Where a robot's arm tube meets its joint housing, two rows of screw heads lie open to lint and to people's hands. We need a cover for them. Heights are from the housing's face.

- The tube is 90 mm across. The housing is 116 mm across, and the cover should end flush with it.
- A flange round the tube is 110 mm across up to 5 mm height, but only 108.8 mm across for its first 1.5 mm.
- Twelve M4 cap heads on a 102 mm circle rise to 9 mm.
- Sixteen countersunk M4 heads lie in the tube at 15 mm, in sinks 9.2 mm across.
- It goes on along the tube after the screws are in, and comes off for service without tools.
- It carries no load, but is leaned on and wiped.
- 4,000 a year.

A cover that passes over a 110 mm flange and then holds behind it has to stretch, so I mould it in TPE. It needs no screws of its own.

A bead 0.6 mm high snaps into the step behind the flange; it stretches about 1% on the way over. At the other end the lip is moulded 88.2 mm across and sits on the 90 mm tube, stretched by 2%, which keeps it closed against lint.

The lower band is 116 mm across and about 3 mm thick, and clears the cap heads by 0.4 mm. From 10 mm upward the collar slopes in to the tube. It is 25 mm high, because the countersinks reach 19.6 mm and the lip needs plain tube beyond them. A 4 mm radius softens the outer corner.

The part in FreeCAD (millimetres):

```python
"""Collar."""

import FreeCAD as App
import Part
from FreeCAD import Vector

RADIUS = 58
# output flange
FLANGE_R = 55
ARM_R = 45
COLLAR_H, COLLAR_BAND, COLLAR_LIP, COLLAR_WALL = 25, 10, 1.5, 2.5
BEAD, BEAD_H, COLLAR_GRIP = 0.6, 1.5, 0.9  # the soft collar's bead lies shut in behind the flange, and its lip is stretched 2% on the tube


def profile(outside, inside):
    """Half section of a round piece from (r, z) corners, both lists rising in z."""
    corners = [Vector(r, 0, z) for r, z in outside + inside[::-1]]
    return Part.Face(Part.makePolygon(corners + corners[:1]))


def collar_profile():
    r, grip = RADIUS, FLANGE_R
    outside = [(r, 0), (r - 0.2, COLLAR_BAND), (ARM_R + COLLAR_LIP, COLLAR_H)]
    inside = [
        (grip + 0.1, 0),
        (grip - BEAD, 0.9),
        (grip - BEAD, BEAD_H),
        (grip + 0.1, BEAD_H),
        (grip - 0.1, COLLAR_BAND - 0.3),
        (ARM_R, COLLAR_H - COLLAR_WALL),
        (ARM_R - COLLAR_GRIP, COLLAR_H),
    ]
    return outside, inside


def make_collar():
    collar = profile(*collar_profile()).revolve(Vector(0, 0, 0), Vector(0, 0, 1), 360)
    # round the outer corner at the top of the band
    corner = [e for e in collar.Edges if abs(e.CenterOfMass.z - COLLAR_BAND) < 0.01]
    return collar.makeFillet(4, corner)


result = make_collar()
Part.show(result)
```
